Between a robot's turning hub and the horizontal beam above it goes a joining piece, 200 a year. Zero is the swing axis at the beam's underside, x forwards. The hub is 175 mm across, with M8 threads at (±45, ±58) and (0, ±68) and 8 mm dowels standing 13 mm proud at (−62, 40) and (62, −40). The beam's foot is 66 mm wide, with M6 threads at x −80, −30, 45 and 95, y ±25, and 6 mm dowels standing 8 mm proud at (−55, −25) and (70, 25). Seven lines up to 6 mm thick rise through the hub's 36 mm bore and leave rearwards in two layers under the beam. A carriage slides past 8 mm above the beam's underside, out to y ±70. If the swing runs into its stop, the joint is twisted with 1.2 kN m.

The hub's screws lie outside the beam and most of the beam's screws lie over the hub, so each set has to go in from its own side. The beam is screwed on from below at the bench, and the hub's screws then go in from above.

I mill the piece from 6061-T6 plate, 205 × 156 × 18 mm, because it turns with the arm. The thickness passes two 6 mm layers of cable and leaves 9 mm under the sunk M8 heads and 11.5 mm under the M6 heads. With all heads sunk, the carriage keeps its 8 mm.

The cables leave by a slot 30 mm wide that runs from the hub's bore out through the rear edge. It leaves 4.5 mm to the nearest M6 counterbores.

The eight M6 screws sit at a mean radius of 68 mm, so the twist is 1,200 / (8 × 0.068) = 2.2 kN each on average, shared between clamping friction and the dowels. Each pair of dowels has one round hole and one slot.

CAD program (FreeCAD, mm):

```python
"""Saddle."""

import FreeCAD as App
import Part
from FreeCAD import Vector

UP = Vector(0, 0, 1)
DOWN = Vector(0, 0, -1)
CLEAR = {3: 3.4, 4: 4.5, 5: 5.5, 6: 6.6, 8: 9, 10: 11, 12: 13.5}  # ISO 273 medium
SINK = {4: (8, 4.5), 5: (10, 5.5), 6: (11, 6.5), 8: (15, 9), 10: (18, 11)}  # DIN 974 counterbore and depth


def grid(xs, ys):
    return [(x, y) for x in xs for y in ys]


def pair(value, middle=0):
    return middle - value, middle + value


HUB_BORE = 36
SADDLE, SADDLE_W, SADDLE_T, SADDLE_SLOT, BEAM_WALL_Y = (-95, 110), 156, 18, 30, pair(25)
HUB_BOLTS, HUB_DOWELS = grid(pair(45), pair(58)) + grid([0], pair(68)), [(-62, 40), (62, -40)]
SADDLE_BOLTS, SADDLE_DOWELS = grid((-80, -30, 45, 95), BEAM_WALL_Y), list(zip((-55, 70), BEAM_WALL_Y))


def drilled(points, d, depth, level=0, way=DOWN):
    """Cylinders that start at that level and run along way."""
    return [Part.makeCylinder(d / 2, depth, Vector(x, y, level), way) for x, y in points]


def sunk(points, d, through, level=0, way=DOWN):
    sink_d, sink_depth = SINK[d]
    return drilled(points, CLEAR[d], through, level, way) + drilled(points, sink_d, sink_depth, level, way)


def slot(start, end, r, depth):
    """A slot down from z = 0, with its end arcs centred on start and end."""
    along = (end - start).normalize() * r
    side = Vector(-along.y, along.x, 0)
    outline = Part.Wire([
        Part.LineSegment(start - side, end - side).toShape(),
        Part.Arc(end - side, end + along, end + side).toShape(),
        Part.LineSegment(end + side, start + side).toShape(),
        Part.Arc(start + side, start - along, start - side).toShape(),
    ])
    return Part.Face(outline).extrude(DOWN * depth)


def dowel_holes(points, d, depth):
    """A round hole for the first dowel and, for the second, a slot that points at it."""
    first, second = [Vector(x, y, 0) for x, y in points]
    along = (first - second).normalize()
    return drilled(points[:1], d, depth) + [slot(second - along, second + along, d / 2, depth)]


plate = Part.makeBox(SADDLE[1] - SADDLE[0], SADDLE_W, SADDLE_T, Vector(SADDLE[0], -SADDLE_W / 2, -SADDLE_T))
corners = [e for e in plate.Edges if e.BoundBox.ZLength > SADDLE_T / 2]
plate = plate.makeFillet(10, corners)

cuts = [slot(Vector(SADDLE[0] - SADDLE_SLOT, 0, 0), Vector(HUB_BORE / 2 + 4 - SADDLE_SLOT / 2, 0, 0), SADDLE_SLOT / 2, SADDLE_T)]  # cable way
cuts += sunk(HUB_BOLTS, 8, SADDLE_T)
cuts += sunk(SADDLE_BOLTS, 6, SADDLE_T, -SADDLE_T, UP)
cuts += dowel_holes(HUB_DOWELS[::-1], 8, SADDLE_T)
cuts += dowel_holes(SADDLE_DOWELS, 6, SADDLE_T)

result = plate.cut(cuts).removeSplitter()
Part.show(result)
```
